A robot's nose is a low box of 2 mm sheet, and this part closes its left half. A display sits in a recess in the slanting flank.

Datum: the nose's centreline and its front face; distances outward and back.
- Scanner opening: its side wall's outer side is at 55.
- Front wall up to 146 out. Then the flank goes back at 43 degrees to the front, to 312 out. This part lies inside both, flush with their tops.
- Display recess: from 18 to 136 along the flank, with side walls of 2 mm sheet, 56 deep. Its screen plate leans back and ends about 1 mm below this part, which the line of its face meets 50.6 deep.
- Robot's front wall: 180 back, up to 270 out; further out the cover goes on to about 193.
- Two M6 spacers carry it, at (100, 81) and (135, 154).
- Cables rise at (80, 162).
- Behind the scanner's fan a wall of 2 mm sheet is welded on top. It starts at (56, 94) and goes back at 20.5 degrees to the front, to 310 out.

200 a year.

This is a flat plate, and all the work is in its outline, so it is laser cut from 2 mm DC01 and needs no bend. The walls are welded to it and the half is then powder coated, which makes one piece to exchange after a knock.

The outline lies one sheet thickness inside the front wall and the flank, so they locate it for welding. Round the recess the edge steps past the ends of the two side walls and stops at 50.6 mm between them, in line with the screen plate's face. That leaves a slit of only about 1 mm above the screen plate, so the recess needs no separate strip.

At the back it keeps 1 mm off the robot's front wall, so the half can be lifted off, and beyond 274 mm it runs on past the wall's end. Two 6.6 mm holes take the M6 screws into the spacers. A 30 x 22 window with rounded corners lets the cables through.

The model, in FreeCAD:

```python
"""Left nose top, drawn upside down: its upper face is at Z = 0.

X counts outward from the nose's centreline and Y backward; the nose's front face is at Y = -786."""

import FreeCAD as App
import Part
from FreeCAD import Vector
from math import cos, radians, sin, tan

HALF_W = 588
SKIN, SKIN_R = 2, 2  # sheet and inner bend radius of all covers
CLEAR = {3: 3.4, 4: 4.5, 5: 5.5, 6: 6.6, 8: 9}
PLATE = 6
FRONT_Y = -600
FRONT_HALF = 270
FAN_ANGLE, FAN_END_Y = 20.5, -493  # the wall behind the nose scanner's fan
NOSE_Y, NOSE_TIP, NOSE_ROOT, FLANK_ANGLE, NOSE_R = -786, 146, 312, 43, 20
NOSE_Z = 56
NOSE_T = 6
NOSE_TOP = 134
MOUTH = 53
FLANK_L = (NOSE_ROOT - NOSE_TIP) / cos(radians(FLANK_ANGLE))
NOSE_FLOOR = NOSE_Z + NOSE_T
DISPLAY_BAY, DISPLAY_DEPTH, DISPLAY_FOOT, DISPLAY_TILT = (18, 136), 56, 18, 25
NOSE_SPACERS = ((100, -705), (135, -632))


def windows(size, places, r=2):
    w, h = size[0] / 2, size[1] / 2
    return [outline([(x - w, y - h, r), (x + w, y - h, r), (x + w, y + h, r), (x - w, y + h, r)]).extrude(Vector(0, 0, SKIN))
            for x, y in places]


def holes(d, places):
    return [Part.makeCylinder(d / 2, SKIN, Vector(x, y, 0)) for x, y in places]


def edges_through(corners, closed=False):
    """Lines through corners (x, y), with an arc at each corner (x, y, radius)."""
    points, arcs, edges = [Vector(c[0], c[1], 0) for c in corners], [], []
    for k, (c, p) in enumerate(zip(corners, points)):
        if len(c) == 2 or not c[2]:
            arcs.append((p, None, p))
            continue
        back, on = (points[k - 1] - p).normalize(), (points[(k + 1) % len(points)] - p).normalize()
        half = back.getAngle(on) / 2
        arcs.append((p + back * (c[2] / tan(half)), p + (back + on).normalize() * (c[2] / sin(half) - c[2]), p + on * (c[2] / tan(half))))
    for k, (start, middle, end) in enumerate(arcs):
        if (k or closed) and (start - arcs[k - 1][2]).Length > 1e-6:
            edges.append(Part.LineSegment(arcs[k - 1][2], start).toShape())
        if middle is not None:
            edges.append(Part.Arc(start, middle, end).toShape())
    return edges


def outline(corners):
    return Part.Face(Part.Wire(edges_through(corners, closed=True)))


def fan_y(x):
    return FAN_END_Y - (HALF_W - x) * tan(radians(FAN_ANGLE))


def flank(s, depth=0):
    """A point of the nose's flank, s from its tip and depth behind its skin."""
    a = radians(FLANK_ANGLE)
    return NOSE_TIP + s * cos(a) - depth * sin(a), NOSE_Y + s * sin(a) + depth * cos(a)


DISPLAY_RUN = (NOSE_TOP - SKIN - NOSE_FLOOR) * tan(radians(DISPLAY_TILT))


def nose_top(bay):
    x, edge = NOSE_ROOT - SKIN, FLANK_L - SKIN * tan(radians(45 - FLANK_ANGLE / 2))
    top = outline([(MOUTH + SKIN, NOSE_Y + SKIN, SKIN_R), (NOSE_TIP - SKIN * tan(radians(FLANK_ANGLE / 2)), NOSE_Y + SKIN, NOSE_R), *bay,
                   (*flank(edge, SKIN), SKIN_R), (x, fan_y(x) + 4), (FRONT_HALF + 4, FRONT_Y - PLATE + 1), (FRONT_HALF + 2, FRONT_Y - PLATE - 1), (MOUTH + SKIN, FRONT_Y - PLATE - 1)])
    top = top.extrude(Vector(0, 0, SKIN))
    cuts = holes(CLEAR[6], NOSE_SPACERS)
    cuts += windows((30, 22), [(80, -624)], 6)  # cables
    return top.cut(cuts)


a, b, deep = DISPLAY_BAY[0] - SKIN, DISPLAY_BAY[1] + SKIN, DISPLAY_FOOT + DISPLAY_RUN

result = nose_top([(*flank(a, SKIN), SKIN_R), flank(a, DISPLAY_DEPTH), flank(a + SKIN, DISPLAY_DEPTH), flank(a + SKIN, deep), flank(b - SKIN, deep),
                   flank(b - SKIN, DISPLAY_DEPTH), flank(b, DISPLAY_DEPTH), (*flank(b, SKIN), SKIN_R)])
Part.show(result)
```
